This is the outer half of a toy kitten's front left leg, which swings on a driven hub. Datum: the shoulder axis at the body's middle plane, x forward, y outward, z up; the floor is at z -58. The hub is a square of 8.4 mm that narrows to 8.2 mm and ends at y 41.4 with a central hole for a 2.6 mm screw. A keyway about 2 mm wide and 1 mm deep runs along its forward face, for a rib in the inner half. The inner half meets this one on a plane through y 34.6 at z 19.8 and y 37.4 at z -43, and its screw arrives at x 4.6, z -35.2. A sole joins at z -46.2, with two hooks, together 5.8 mm wide, at x 7.4 that catch 1.9 mm higher. A three-lobed emblem lies at y 46.9 over the hub. The leg takes 0.5 N m either way and an outward pull of 90 N. Make 100,000 a year.

Torque enters through the hub's square. The socket is 8.3 mm wide at its floor and opens at half a degree, like the hub, which leaves under 0.1 mm of play. This half holds about 5.9 mm of the hub's length. Even if only two faces work, each on one half, 0.5 N m presses on them with about 11 MPa, or 14 MPa beside the hub's keyway, which ABS carries.

The hub screw pulls the leg home through a 1.6 mm floor. Its well opens into the emblem's pocket, so the emblem hides the head.

The shell is moulded in ABS and drawn outward from the seam, with a 1.6 mm wall. A boss of 5.2 mm with a 2.08 mm pilot takes the inner half's screw from the hidden side. Just above the sole's seam runs a ledge 1.7 mm thick, with a notch of 6.2 mm. The sole's hooks stand in the notch and grip over the ledge, so the sole needs no screw.

CAD program (build123d, mm):

```python
"""Front left leg."""

import math
from bisect import bisect
from functools import cache
from itertools import accumulate
from build123d import *

TRUNK_HEIGHT = 60.5
TRUNK_PITCH = 4  # nose down
AXIS_X = 36  # shoulders ahead of the trunk's middle, hips behind it
DRAFT, LEAST_DRAFT = 0.75, 0.55
SHELL_PILOT = 2.08
SHELL_CLEAR = 2.9
SHELL_BOSS = 5.2
WELL = 5.4  # the wells that the shell screws sit in
WELL_TUBE = 8
WELL_FLOOR = 1.8
RIB = 1.2
LEG_FLAT = 30.7
LEG_WALL = 1.6
LEGS = {  # rows, paw ahead of the axis, paw's middle from the kitten's, the emblem's turn
    "Front": ([(-19.8, 0.8, 0.8, None, None, 2, 2.1), (-19.8, -8, 9.8, 0, 40.5, 4, 2.1), (-11, -16.2, 18.8, 0, 47.3, 4, 2.1), (1, -18.4, 21, 0, 49, 4, 2.1),
               (13, -16.5, 17, 0, 48.3, 4, 2.1), (19, -12.5, 14.5, 0, 47.3, 3.2, 2.1), (21.5, -10.8, 14.2, 0, 46.9, 2.8, 2.1), (24, -11.2, 16, 0.5, 47.5, 2.4, 2.1),
               (29, -11, 17.4, 1.5, 47.9, 2.1, 2.1), (36, -8.6, 17.2, 2, 47, 2.1, 2.1), (43, -5, 15, 1.5, 45, 2.1, 2.1)], 4.6, 37.4, 18),
    "Hind": ([(-19, 0.3, 0.3, None, None, 2, 2.1), (-19, -8.5, 8.3, 0, 42, 4, 2.1), (-11, -16, 16.8, 0, 47.2, 4, 2.1), (1, -20.8, 20.2, 0, 48.8, 4, 2.1),
              (12, -16.6, 17, 0, 49, 4, 2.1), (17, -16, 13, 0, 49.4, 3.2, 2.1), (21, -18.5, 8.8, 0, 49.8, 2.8, 2.1), (25, -20.4, 8, 0, 50.6, 2.4, 2.1),
              (32, -21.8, 6.8, 0.5, 51.2, 2.1, 2.1), (40, -20.4, 5.6, 1, 51, 2.1, 2.1), (48, -17, 3.4, 0.5, 49, 2.1, 2.1)], -9.6, 39.7, -30),
}
FLAT_WAY = {"Front": 1, "Hind": -1}  # the shaft's flat and the hubs' keyways face forward or backward
LEG_SEAM_TOP, LEG_SEAM_FOOT = 34.6, 15  # the seam's y at the top; above the floor where it meets the paw's middle
PAW_ROWS = [  # x runs up from the floor, y forward from the paw's own origin
    (0.9, 1.5, 1.5, 0, 0, 0, 2.2, 2.2), (0.9, -8.5, 11.5, -9.5, 9.5, 0, 2.2, 2.2), (3.6, -13.4, 20.6, -15.6, 15.6, 0, 2.2, 2.2), (12.5, -14.6, 22, -19.6, 19.6, 0, 2.2, 2.2),
    (22, -12.6, 20.6, -17, 17, 0, 2.2, 2.2), (24.2, -8, 11, -10, 10, 0, 2.2, 2.2), (24.2, 2, 2, 0, 0, 0, 2.2, 2.2),
]
TOE_ANGLES, TOE_DEPTH = (33, 116), 0.13  # creases between the toes, and between toes and heel
SOLE_SEAM, LEG_SCREW_Z = 11.8, 22.8
HOOK_Y = 12.6
HOOK_X = 2.8
HOOK_WIDTH = 6
LEDGE = 1.8
EMBLEM_LOBES = [(0, 0.6, 8.6, 5.4), (-2.1, -4.5, 5, 2.7), (2.1, -4.5, 5, 2.7)]  # x, y, lobe, dimple
EMBLEM_Y = 46.9
HUB_SQUARE = 8.4
HUB_END = 41.4
HUB_KEY = (0.8, 1.6)


def tan(angle):
    return math.tan(math.radians(angle))


def polar(radius, angle, centre=(0, 0)):
    return centre[0] + radius * math.cos(math.radians(angle)), centre[1] + radius * math.sin(math.radians(angle))


TRUNK = Location((0, 0, TRUNK_HEIGHT), (0, TRUNK_PITCH, 0))
AXES = {"Front": (TRUNK * Pos(AXIS_X, 0, 0)).position, "Hind": (TRUNK * Pos(-AXIS_X, 0, 0)).position}
X, Y, Z = Vector(1, 0, 0), Vector(0, 1, 0), Vector(0, 0, 1)
FAR = 200


def through(rows, count=600):
    """Rows at fine steps along the cubic B-spline that has the given ones as its control points."""
    spans = len(rows) - 3
    knots, out = [0] * 3 + list(range(spans + 1)) + [spans] * 3, []
    for i in range(count + 1):
        t = spans * i / count
        k = min(int(t), spans - 1)
        near = list(rows[k:k + 4])
        for level in (1, 2, 3):
            for j in range(3, level - 1, -1):
                share = (t - knots[k + j]) / (knots[k + j + 4 - level] - knots[k + j])
                near[j] = [a + (b - a) * share for a, b in zip(near[j - 1], near[j])]
        out.append(near[3])
    return out


def inside(fine, wall):
    """The rows of the room that a wall of that thickness leaves."""
    xs, out = [r[0] for r in fine], []
    closed = [fine[i][2] - fine[i][1] < 1e-6 for i in (0, -1)]
    first, last = xs[0] + wall * closed[0], xs[-1] - wall * closed[1]
    for row in fine:
        x = first + (last - first) * (row[0] - xs[0]) / (xs[-1] - xs[0])
        near = [(r, math.sqrt(max(wall ** 2 - (r[0] - x) ** 2, 0))) for r in fine[bisect(xs, x - wall - 1e-9):bisect(xs, x + wall + 1e-9)]]
        y0, z0 = (max(r[i] + w for r, w in near) for i in (1, 3))
        y1, z1 = (min(r[i] - w for r, w in near) for i in (2, 4))
        here = fine[min(bisect(xs, x), len(fine) - 1)]
        out.append([x, y0, y1, z0, z1, min(max(here[5], z0 + (z1 - z0) / 8), z1 - (z1 - z0) / 8), *here[6:]])
    return out


def stations(rows, count, wall=0):
    """Rows at even steps along the outline; a closed end stops at a speck."""
    fine = inside(through(rows), wall) if wall else through(rows)
    fine = [r for r in fine if min(r[2] - r[1], r[4] - r[3]) > (2.4 if wall else 0.8)]
    run = [0, *accumulate(math.hypot(b[0] - a[0], math.dist(a[1:5], b[1:5]) / 2) for a, b in zip(fine, fine[1:]))]
    spots = [(min(bisect(run, s := run[-1] * k / (count - 1)), len(run) - 1), s) for k in range(count)]
    return [[a + (b - a) * (s - run[i - 1]) / (run[i] - run[i - 1]) for a, b in zip(fine[i - 1], fine[i])] for i, s in spots]


def form(rows, place, wall=0, count=24, around=36, reach=None, start=97):
    """A smooth solid through the rows, or with wall the room inside it. place gives each point its place; reach changes its distance from the section's middle."""
    sections = []
    for x, y0, y1, z0, z1, mid, below, above in stations(rows, count, wall):
        points = []
        for k in range(around):
            c, s = polar(1, angle := start + 360 * k / around)
            full = above if s > 0 else below
            size = (abs(c) ** full + abs(s) ** full) ** (-1 / full)
            y, z = size * c * (y1 - y0) / 2, size * s * (z1 - mid if s > 0 else mid - z0)
            grow = reach(x, y, z, angle) if reach else 1
            points.append(place(x, (y0 + y1) / 2 + y * grow, mid + z * grow))
        sections.append(Wire([Edge.make_spline(points, periodic=True, parameters=list(range(around + 1)))]))
    return Solid.make_loft(sections)


def leg_seam(leg):
    """The plane between a left leg's two shells; it faces outward."""
    rows, _, track, _ = LEGS[leg]
    top, foot = Vector(0, LEG_SEAM_TOP, -rows[0][0]), Vector(0, track, LEG_SEAM_FOOT - AXES[leg].Z)
    return Plane(top, X, (top - foot).cross(X))


@cache
def leg_form(leg, wall=0):
    seam, rows = leg_seam(leg), []
    for down, back, front, inward, outside, *full in LEGS[leg][0]:
        mid = seam.origin.Y + seam.z_dir.Z * (down + seam.origin.Z) / seam.z_dir.Y
        rows.append((down, back, front, LEG_FLAT - inward if outside else mid, outside or mid, mid, *full))
    return form(rows, lambda x, y, z: (y, z, -x), wall, count=44, around=40, start=233)


@cache
def paw_form(wall=0):
    def toes(x, y, z, angle):
        turn, (toe, heel) = abs((angle + 180) % 360 - 180), TOE_ANGLES
        share = (turn + toe) / (2 * toe) if turn < toe else (turn - toe) / (heel - toe) if turn < heel else (turn - heel) / (360 - 2 * heel)
        return 1 - TOE_DEPTH * (1 - math.hypot(math.sin(math.pi * share), 0.1)) * (1 if turn > 2 * toe else 1.15)

    return form(PAW_ROWS, lambda x, y, z: (y, z, x), wall, count=26, around=90, reach=toes, start=160)


def peg(at, along, d, length, draft=0):
    """A round post or pin of diameter d at its start; it grows by the draft, or shrinks if that is negative."""
    plane = Plane(Vector(at), z_dir=Vector(along))
    return Solid.make_cone(d / 2, d / 2 + length * tan(draft), length, plane) if draft else Solid.make_cylinder(d / 2, length, plane)


def pilot(at, along, d, depth):
    """The hole for a thread-forming screw."""
    return peg(at, along, d, depth, -LEAST_DRAFT)


def block(at, along, across, size, length, draft=0, corner=0):
    """The same with four sides: size[0] lies across."""
    at, along, grow = Vector(at), Vector(along).normalized(), length * tan(max(draft, 0))
    with BuildPart() as part:
        with BuildSketch(Plane(at + along * length, across, -along) if grow else Plane(at, across, along)):
            wide = (size[0] + 2 * grow, size[1] + 2 * grow)
            RectangleRounded(*wide, corner + grow) if corner else Rectangle(*wide)
        extrude(amount=length, taper=abs(draft))
    return part.part.solid()


def beyond(plane):
    """All that lies on the side that the plane faces."""
    return Solid.make_box(2 * FAR, 2 * FAR, FAR, plane.shift_origin(plane.origin - (plane.x_dir + plane.y_dir) * FAR))


def shell(outside, room):
    """A moulding: its outside form less the room that the core leaves."""
    with BuildPart() as part:
        add(outside)
        add(room, mode=Mode.SUBTRACT)
    return part.part


def right(piece):
    with BuildPart() as part:
        add(piece.mirror(Plane.XZ))
    return part.part


def paw_place(leg, side=1):
    """In the leg's frame."""
    return Pos(LEGS[leg][1], side * LEGS[leg][2], -AXES[leg].Z)


def emblem_place(leg, side=1):
    return Pos(0, side * EMBLEM_Y, 0) * Rot(0, -LEGS[leg][3], 0) * Plane((0, 0, 0), -X * side, Y * side).location


def emblem_outline(grow=0):
    with BuildSketch() as outline:
        for x, y, lobe, _ in EMBLEM_LOBES:
            with Locations((x, y)):
                Circle(lobe / 2 + grow)
        fillet([v for v in outline.vertices() if len([e for e in outline.edges() if any((v - w).center().length < 1e-6 for w in e.vertices())]) > 1
                and sum(abs(math.dist((v.X, v.Y), lobe[:2]) - lobe[2] / 2 - grow) < 1e-4 for lobe in EMBLEM_LOBES) > 1], 2 - grow)
    return outline.sketch


def ankle(leg):
    """Where the leg's screw crosses the seam."""
    seam, z = leg_seam(leg), LEG_SCREW_Z - AXES[leg].Z
    return Vector(LEGS[leg][1], seam.origin.Y - seam.z_dir.Z * (z - seam.origin.Z) / seam.z_dir.Y, z)


@cache
def leg_shell(leg, way):
    """The outer (way 1) or the inner shell (-1) of a left leg."""
    paw, seam, screw, lean = paw_place(leg), leg_seam(leg), ankle(leg), way * tan(0.6)
    with BuildPart() as outside:
        add(leg_form(leg))
        add(paw * paw_form())
        add(beyond(seam if way < 0 else seam.reverse()), mode=Mode.SUBTRACT)
        add(paw * beyond(Plane((0, 0, SOLE_SEAM), X, (0, lean, -1))), mode=Mode.SUBTRACT)
        if way > 0:  # the emblem hides the hub's screw
            add(emblem_place(leg) * Solid.extrude(emblem_outline(0.1).face(), Z * 5), mode=Mode.SUBTRACT)
            add(peg((0, HUB_END + LEG_WALL, 0), Y, WELL - 0.1, 8, DRAFT) + peg((0, HUB_END, 0), Y, SHELL_CLEAR, 3), mode=Mode.SUBTRACT)
        else:
            add(peg(screw - Y * WELL_FLOOR, -Y, WELL, 20, DRAFT) + peg(screw + Y, -Y, SHELL_CLEAR, 4), mode=Mode.SUBTRACT)
    with BuildPart() as room:
        add(leg_form(leg, LEG_WALL))
        add(paw * paw_form(LEG_WALL))
        add(block((0, seam.origin.Y - way * 3, 0), Y * way, X, (HUB_SQUARE + 3,) * 2, 20, DRAFT, 2.2), mode=Mode.SUBTRACT)
        add(block((0, HUB_END if way > 0 else LEG_FLAT - 1, 0), -Y * way, X, (HUB_SQUARE - 0.1 * way,) * 2, 9, 0.5, 1.3))
        ledge = block((HOOK_X, way * (HOOK_Y - RIB), SOLE_SEAM), Y * way, X, (40, 2 * LEDGE), 12, 0.5)
        add(paw * (ledge - block((HOOK_X, way * HOOK_Y, SOLE_SEAM), -Y * way, X, (HOOK_WIDTH + 0.2, 6), 3)), mode=Mode.SUBTRACT)
        if way > 0:
            add(emblem_place(leg) * Pos(0, 0, -RIB) * Solid.extrude(emblem_outline(1).face(), Z * 5), mode=Mode.SUBTRACT)
            add(peg(screw - Y, Y, SHELL_BOSS, 20, DRAFT), mode=Mode.SUBTRACT)
            add(pilot(screw - Y, Y, SHELL_PILOT, 8.4))
        else:
            add(peg(screw + Y, -Y, WELL_TUBE, 20, DRAFT), mode=Mode.SUBTRACT)
            add(block((FLAT_WAY[leg] * HUB_SQUARE / 2, LEG_FLAT - 1, 0), Y, X, (2 * HUB_KEY[0], HUB_KEY[1]), 9, -0.5), mode=Mode.SUBTRACT)
    return outside.part, room.part


leg = "Front"
way = 1
side = 1

piece = shell(*leg_shell(leg, way))

result = piece if side > 0 else right(piece)
```
